A toothed belt must not wander off the open end of its pulley in a robot's shoulder. The pulley has a flange of its own at the inner end only, so that its grooves can be cut from the outer one. This part closes the outer end.

- Pulley: 59.3 across the tooth tips, with a flat end face.
- Screws: four M4 on a circle of 22 run through the pulley into the shaft behind. Their heads are 7 across.
- Belt: its back runs at radius 31.3.
- Motion: up to 4,200 rpm in both directions. The belt only brushes the flange.
- Closed, dry housing.
- Wanted: 50 a year.

A plain disc does this. It is 65 across, so it stands 2.8 over the tooth tips and 1.2 over the belt's back at 31.3. A flange should stand above the back, or a belt that wanders against it can climb over and come off. A disc of 62 would end 0.3 below the back. The belt still goes on after the disc: with the motor slack, it is looped over the disc and then slid onto the open end of the motor's pulley.

The pulley's end face backs the disc out to the tips, and only the rim of 2.8 mm beyond them is free. Sheet 1 mm thick is therefore stiff enough against a brushing belt, and it adds little inertia to the fast side of the drive.

Four holes of 4.5 on the 22 circle let the pulley's own screws clamp it, so it needs no fixing of its own. There is no centre hole, since nothing passes there. The disc is laser-cut from 5052-H32 sheet. Tumbling takes off the burr, which would otherwise cut into the belt's edge.

CAD program (build123d, mm):

```python
"""J2 pulley flange."""

import math
from types import SimpleNamespace as Sizes
from build123d import *

BASE_TOP = 165
SWIVEL_Z = BASE_TOP + 1
NOSE_X = 100
FORK = Sizes(hub=52, output=53, gap=54.5, boss=62, seam=72, motor=46, wall=52, belt=75, screw=4)
TINES = Sizes(hub=41, output=42, gap=43, boss=48, seam=52, motor=33, wall=38, belt=56, screw=3)
GEAR_J1 = Sizes(size=32, ratio=50, od=142, ft=10, pcd=126, n=12, m=5, body=114, depth=33.5, out_z=24, proud=3, out_d=96, out_pcd=60, out_n=12, out_m=4, shaft=45, bore=36, in_z=-41.5, in_d=45, in_pcd=40.5, in_n=6, in_m=3)
GEAR_J2 = Sizes(size=32, ratio=80, od=138, ft=10, pcd=125, n=12, m=5, body=110, depth=31, out_z=26, proud=1, out_d=90, out_pcd=66, out_n=12, out_m=5, shaft=32, bore=0, in_z=25.5, in_d=10, in_pcd=22, in_n=4, in_m=4)
GEAR_J3 = Sizes(size=25, ratio=80, od=107, ft=9, pcd=96, n=12, m=4, body=84, depth=24, out_z=22, proud=1, out_d=72, out_pcd=54, out_n=12, out_m=4, shaft=32, bore=0, in_z=21.5, in_d=10, in_pcd=22, in_n=4, in_m=4)
GEAR_J4 = Sizes(size=17, ratio=50, od=84, ft=7, pcd=74, n=12, m=3, body=64, depth=28.5, out_z=20, proud=3, out_d=54, out_pcd=40, out_n=8, out_m=3, shaft=24, bore=19, in_z=-35.5, in_d=32, in_pcd=25.5, in_n=4, in_m=3)
GEAR_J5 = Sizes(size=17, ratio=50, od=79, ft=6, pcd=71, n=8, m=3, body=60, depth=15, out_z=15, proud=1, out_d=50, out_pcd=36, out_n=8, out_m=3, shaft=20, bore=0, in_z=14.5, in_d=6, in_pcd=13, in_n=3, in_m=3)
J1_FACE = SWIVEL_Z + 2
J1_SEAT = J1_FACE - GEAR_J1.out_z
SERVO_400 = Sizes(watts=400, square=60, length=114, brake=24, cap=26, pilot=50, pcd=70, m=5, shaft=14, out=30)
SERVO_100 = Sizes(watts=100, square=40, length=82, brake=18, cap=20, pilot=30, pcd=45, m=3, shaft=8, out=25)
HTD5 = Sizes(pitch=5, width=9, back=1.1, land=0.57, tooth=1.49, deep=2.2, root=1.6, tip=0.5, face=11, hub=9)
HTD3 = Sizes(pitch=3, width=6, back=0.8, land=0.38, tooth=0.85, deep=1.3, root=0.95, tip=0.3, face=7, hub=7)
DRIVE_TEETH = 30
RIM_T = 1
BELTS = {"J1": (HTD5, 85, 54), "J2": (HTD5, 93, 38), "J3": (HTD5, 96, 30), "J4": (HTD3, 59, 38), "J5": (HTD3, 100, 38), "J6": (HTD3, 128, 21)}
J1_BELT_Z, J4_BELT_X = 30, 59.5
TRUNNION = Sizes(journal=50, race=65, width=7, clip=(60, 67), seal=62, eye=54, flange=78, t=4, pcd=66, n=6, m=4, bore=40, end=38.5)
X = Vector(1, 0, 0)
Z = Vector(0, 0, 1)
ON_END = (Align.CENTER, Align.CENTER, Align.MIN)
CUT = Mode.SUBTRACT
PITCH = {3: 0.5, 4: 0.7, 5: 0.8, 6: 1, 8: 1.25, 10: 1.5, 12: 1.75}
CLEAR = {3: 3.4, 4: 4.5, 5: 5.5, 6: 6.6, 8: 9, 10: 11}


def ring(d, n, centre=(0, 0), start=0):
    return [(centre[0] + d / 2 * math.cos(math.radians(start + k * 360 / n)), centre[1] + d / 2 * math.sin(math.radians(start + k * 360 / n))) for k in range(n)]


def at_z(z, spots):
    return [Vector(x, y, z) for x, y in spots]


def drilled(points, out, d, depth, sink=0, flat=False, ream=False, lead=0.3):
    """Holes that enter at the points against the direction out."""
    return Sizes(points=points, out=out, d=d, depth=depth, sink=sink, flat=flat, ream=ream, lead=lead, m=0)


def tapped(points, out, m, thread, sink=0, pitch=None, lead=0.3):
    pitch = pitch or PITCH[m]
    return Sizes(points=points, out=out, d=round(m - pitch + 0.01, 1), depth=round(thread + 2 * pitch, 1), sink=sink, flat=False, ream=False, lead=lead, m=m, thread=thread, pitch=pitch)


def discs(d, spots=((0, 0),), stretch=0, angle=0):
    with BuildSketch() as sketch:
        with Locations(*spots):
            SlotCenterToCenter(stretch, d, rotation=angle) if stretch else Circle(d / 2)
    return sketch.sketch


def along_z(sketch, z0, z1, mode=Mode.ADD):
    extrude(Plane.XY.offset(z0) * sketch, z1 - z0, dir=Z, mode=mode)


def rods(points, way, d, length, mode=Mode.ADD):
    with Locations(*[Plane(p, z_dir=way) for p in points]):
        Cylinder(d / 2, length, align=ON_END, mode=mode)


def pitch_radius(form, teeth):
    return teeth * form.pitch / (2 * math.pi)


def tip_radius(form, teeth):
    return round(pitch_radius(form, teeth) - form.land, 2)


def pulley_blank(form, teeth, bore, hub, neck, rim):
    """Profile from the hub's end up: neck, flange, toothed face."""
    r, top = tip_radius(form, teeth), neck + RIM_T + form.face
    return [(bore / 2, 0), *([(hub / 2, 0), (hub / 2, neck)] if neck else []), (r + rim, neck), (r + rim, neck + RIM_T), (r, neck + RIM_T), (r, top), (bore / 2, top)]


def drive_pulley(form, motor):
    blank = pulley_blank(form, DRIVE_TEETH, motor.shaft, 2 * motor.shaft + 2, form.hub, motor.pilot / 2 - 0.2 - tip_radius(form, DRIVE_TEETH))
    m = 4 if motor.shaft > 10 else 3
    return Sizes(form=form, teeth=DRIVE_TEETH, blank=blank, z=form.hub + RIM_T, holes=[], cross=[tapped([Vector(-motor.shaft - 1, 0, form.hub / 2)], -X, m, motor.shaft / 2 + 3)])


def input_pulley(axis, gear, neck):
    """Screwed to a reducer's input, on a spigot; a hollow one has a recess instead."""
    form, _, teeth = BELTS[axis]
    top = neck + RIM_T + form.face
    if gear.bore:
        bore = gear.bore - 6 * (gear is GEAR_J1)
        blank = [(bore / 2, 2), (gear.in_d / 2, 2), (gear.in_d / 2, 0), *pulley_blank(form, teeth, bore, gear.in_d + 4, neck, 1.7)[1:]]
    else:
        blank = [(0, -2), (gear.in_d / 2 - 0.3, -2), (gear.in_d / 2 - 0.01, -1.7), (gear.in_d / 2 - 0.01, 0), *pulley_blank(form, teeth, 0, gear.shaft, neck, 1.7)[1:]]
    spots = at_z(top, ring(gear.in_pcd, gear.in_n))
    holes = [drilled(spots, Z, CLEAR[gear.in_m], top + 0.5)]
    if gear is GEAR_J1:  # journal and shoulder for the 6810, next to the teeth
        r, shoulder = TRUNNION.journal / 2, neck - 2
        blank[4:5] = [(blank[3][0], shoulder - 10), (r, shoulder - 8), (r, shoulder), (r + 1.5, shoulder), (r + 1.5, neck)]
        holes = [drilled(spots, Z, 6, top - 27.5, flat=True), drilled(at_z(2, ring(gear.in_pcd, gear.in_n)), -Z, CLEAR[3], 27)]
    return Sizes(form=form, teeth=teeth, blank=blank, z=neck + RIM_T, top=top, holes=holes, cross=[])


FORK_NECK, J6_TEETH = FORK.belt - FORK.output + 0.5 - HTD5.face / 2 - RIM_T, BELTS["J6"][2]
PULLEYS = {"Large drive pulley": drive_pulley(HTD5, SERVO_400), "Small drive pulley": drive_pulley(HTD3, SERVO_100),
           "J1 pulley": input_pulley("J1", GEAR_J1, J1_SEAT + GEAR_J1.in_z + 2 - J1_BELT_Z - HTD5.face / 2 - RIM_T),
           "J2 pulley": input_pulley("J2", GEAR_J2, FORK_NECK), "J3 pulley": input_pulley("J3", GEAR_J3, FORK_NECK),
           "J4 pulley": input_pulley("J4", GEAR_J4, NOSE_X + GEAR_J4.in_z + 2 - J4_BELT_X - HTD3.face / 2 - RIM_T),
           "J5 pulley": input_pulley("J5", GEAR_J5, TINES.belt - TINES.output + 0.5 - HTD3.face / 2 - RIM_T),
           "J6 pulley": Sizes(form=HTD3, teeth=J6_TEETH, blank=pulley_blank(HTD3, J6_TEETH, 8, 0, 0, 1.7), z=RIM_T, holes=[],
                              cross=[tapped([Vector(tip_radius(HTD3, J6_TEETH), 0, RIM_T + HTD3.face / 2)], X, 3, 7)])}
p = PULLEYS["J2 pulley"]
gear = GEAR_J2

with BuildPart() as disc:
    along_z(discs(round(2 * (pitch_radius(p.form, p.teeth) + p.form.back + 1.2))), 0, RIM_T)  # stands 1.2 over the belt's back
    rods(at_z(0, ring(gear.in_pcd, gear.in_n)), Z, CLEAR[gear.in_m], RIM_T, CUT)

result = disc.part
```
